We need the rear wall of a small lift that hangs under a vacuum chamber. It ties a lower cross plate to a top plate and backs a side rib. Measure from the left edge and lower end of its front face.

- Cross plate, 12.7 thick, centred at height 108: M4 threads at x 15 and 60, 4 mm pins at x 28 and 85.
- Rib, 9.5 thick, centred at x 117.25: M4 threads at heights 20, 125, 225 and 295, a pin at 310. Its top must come flush with the wall's.
- Top plate, 146 wide, at height 324: M4 clearance holes at x 25, 65 and 100, a pin hole at 85 and a pin slot at 13, all 4.75 behind the front face.
- Driver board: M3 at x 21.5 and 97.5, heights 14.5 and 70.5.

An overrun pulls the cross plates apart with 750 N, up to 43 mm in front. No screw head may stand out behind. Air at 45 °C; 200 a year.

The wall has to place three neighbours and carry a modest bending load. I mill it from 9.5 mm rolled 6061-T6, 146 x 324 mm.

The thickness comes from the top edge: an M4 thread there leaves 2.75 mm on each side. Strength follows easily. The overrun bends the wall with 750 N x 48 mm = 36 N m. Some 120 mm of width remains at the cross plate's row of holes, so the stress is about 20 MPa, even without the rib's help.

The six rear screws sink into 8 mm counterbores, 4.5 deep, which hide a 4 mm head and leave 5 mm of metal under it.

For the cross plate's pins there is one round socket, at x 85, and one slot, at x 28, so an error in their spacing can't bind. The rib's pin gets a level slot: it sets the rib's height and leaves it free sideways. The top plate's pins are pressed into the upper edge, in holes 9 mm deep.

The part in build123d (millimetres):

```python
"""Back plate."""

import math
from build123d import *

UP = (0, 0, 1)
RIGHT = (1, 0, 0)
FRONT = (0, -1, 0)
BACK = (0, 1, 0)
FRAME_W = 146
FRAME_H = 324
WALL_T, PLATE_T = 9.5, 12.7  # back plate and rib; cross plates
CORNER = 3.2
CORNERS = ((-1, -1), (-1, 1), (1, 1), (1, -1))
SLIP = 0.02
RIB_X = 112.5
RIB_MID = RIB_X + WALL_T / 2
BULKHEAD_Z = 101.6
BULKHEAD_MID = BULKHEAD_Z + PLATE_T / 2
RIB_SCREWS_Z = (20, 125, 225, 295)
BULKHEAD_SCREWS_X = (15, 60)
TOP_SCREWS_X = (25, 65, 100)
BULKHEAD_DOWELS_X, TOP_DOWELS_X = (85, 28), (85, 13)  # the first of each pair stands in a hole, the second in a slot
RIB_DOWEL_Z = 310  # in a level slot of the back plate, it brings the two top edges flush
DOWEL_D = 4
DOWEL_L = 12
DOWEL_PROUD = 4.5
DOWEL_ROOM = 1.5
DOWEL_SLOT = 2
DOWEL_SEAT_D = DOWEL_D - 0.02  # a press fit in aluminium
DOWEL_SEAT, DOWEL_SOCKET = DOWEL_L - DOWEL_PROUD + DOWEL_ROOM, DOWEL_PROUD + DOWEL_ROOM
TOP_THREAD = 9
BOARD_X = 59.5
BOARD_Z = 42.5
BOARD_HOLES = [(38 * x, 28 * z) for x, z in CORNERS]
PITCH = {3: 0.5, 4: 0.7, 12: 1.75}
CLEAR = {3: 3.4, 4: 4.5}
RECESS_D = 8
RECESS_DEPTH = 4.5
BELOW = (Align.CENTER, Align.CENTER, Align.MAX)


def seats(points, outward):
    """Places on a face, with z along its outward normal."""
    return [Plane(origin=point, z_dir=outward).location for point in points]


def level(pattern, z, outward=UP, x=0, y=0):
    """A pattern of (x, y) about a centre, on a level face."""
    return seats([(x + u, y + v, z) for u, v in pattern], outward)


def bore(places, d, depth):
    """Through or flat-bottomed holes; a through thread is one at its major diameter."""
    with Locations(*places):
        Cylinder(d / 2, depth, align=BELOW, mode=Mode.SUBTRACT)


def drill(places, d, depth):
    """Blind holes that end in a 118 degree point."""
    bore(places, d, depth)
    with Locations(*[place * Pos(0, 0, -depth) for place in places]):
        Cone(0, d / 2, d / 2 / math.tan(math.radians(59)), align=BELOW, mode=Mode.SUBTRACT)


def tap(places, d, depth):
    """Blind threads, drilled three pitches deeper."""
    bore(places, d, depth)
    drill(places, d - PITCH[d], depth + 3 * PITCH[d])


def counterbore(places, through):
    """Holes for sunk M4 cap screws."""
    bore(places, CLEAR[4], through)
    bore(places, RECESS_D, RECESS_DEPTH)


def dowel_slot(place):
    """Leaves a pin free along x."""
    with BuildSketch(Plane(origin=place.position, x_dir=RIGHT, z_dir=place.z_axis.direction)) as socket:
        SlotCenterToCenter(DOWEL_SLOT, DOWEL_D + SLIP)
    extrude(socket.sketch, amount=-DOWEL_SOCKET, mode=Mode.SUBTRACT)


def dowel_sockets(hole, slot):
    """A slip hole, and a slot for the second pin."""
    drill([hole], DOWEL_D + SLIP, DOWEL_SOCKET)
    dowel_slot(slot)


BACK_SCREWS = [(RIB_MID, z) for z in RIB_SCREWS_Z] + [(x, BULKHEAD_MID) for x in BULKHEAD_SCREWS_X]
BULKHEAD_DOWELS = [(x, BULKHEAD_MID) for x in BULKHEAD_DOWELS_X]
TOP_DOWELS = [(x, WALL_T / 2) for x in TOP_DOWELS_X]
BOARD_SCREWS = [(BOARD_X + x, BOARD_Z + z) for x, z in BOARD_HOLES]

with BuildPart() as plate:
    Box(FRAME_W, WALL_T, FRAME_H, align=Align.MIN)
    chamfer(plate.edges().filter_by(Axis.Y).group_by(Axis.Z)[0], CORNER)
    counterbore(seats([(x, WALL_T, z) for x, z in BACK_SCREWS], BACK), WALL_T)
    tap(level([(x, WALL_T / 2) for x in TOP_SCREWS_X], FRAME_H), 4, TOP_THREAD)
    bore(seats([(x, 0, z) for x, z in BOARD_SCREWS], FRONT), 3, WALL_T)
    drill(level(TOP_DOWELS, FRAME_H), DOWEL_SEAT_D, DOWEL_SEAT)
    dowel_sockets(*seats([(x, 0, z) for x, z in BULKHEAD_DOWELS], FRONT))
    dowel_slot(*seats([(RIB_MID, 0, RIB_DOWEL_Z)], FRONT))

result = plate.part
```
